Under the cargo box of a delivery robot is a small hatch over the fuses. A spilt drink may run across the surface round it, and none may get in.

The hatch is an opening of 90 × 51 mm with 6 mm corner radii. A nylon rim, 2 mm wide and 4 mm high, stands round it. The lid is a nylon cap whose inside is 95 × 56 mm. Its top is 2 mm thick. Two screws, one by each long side and 8 mm off that side's middle, pull its ears down onto the surface, and then 1.2 mm remain between the rim's top and the lid's underside. Your seal fills that gap and must stay with the lid when it is taken off. It may reach up to 2 mm into the opening.

The lid is opened a few times a year. Room temperature, water and soft drinks. We build 100 robots a year.

The gap is fixed at 1.2 mm, so the thickness follows from the squeeze. A 1.5 mm sheet of solid rubber would be pressed by a fifth. That takes about 1 MPa on the rim's 556 mm², some 550 N, and the thin lid can't carry it out to its far end, 55 mm from the screws: it would bend, and the seal would gap there. So the sheet is soft, self-adhesive closed-cell EPDM foam, 2 mm thick. Pressed by 40% at about 0.05 MPa, it pushes with under 30 N, and its 0.8 mm of squeeze keeps the far end shut even where the lid gives by half a millimetre.

EPDM stands up to water and drinks. Squeezed for months, the foam takes a set. Should it lose half of its 0.8 mm, it also pushes about half as hard, so the lid gives half as far and the far end stays shut. It is laser-cut from sheet as a closed frame with no joint to leak, and at 100 a year it needs no cutting die.

Outside, the frame measures 94 × 55 mm, like the rim, and drops into the lid with 0.5 mm to spare on each side. Inside, it reaches 1.5 mm past the rim into the opening. That makes the strip 3.5 mm wide, which gives it more face to bond to the lid than the 2 mm rim alone would. The corners follow the rim's radii.

The part in CadQuery (millimetres):

```python
"""Hatch gasket. The origin is the robot's, so the hatch's middle lies at x = 0, y = 159.5; z = 0 is the face toward the rim."""

import cadquery as cq

GASKET_T = 2  # soft closed-cell foam, which the lid presses to 1.2
FUSE_HATCH = (-45, 45, 134, 185, 6)
RIB_T = 2


def around(opening, margin):
    x0, x1, y0, y1, radius = opening
    return (
        cq.Workplane("XY", origin=((x0 + x1) / 2, (y0 + y1) / 2, 0))
        .rect(x1 - x0 + 2 * margin, y1 - y0 + 2 * margin)
        .extrude(GASKET_T)
        .edges("|Z")
        .fillet(radius + margin)
    )


gasket = around(FUSE_HATCH, RIB_T).cut(around(FUSE_HATCH, -1.5))

result = gasket
```
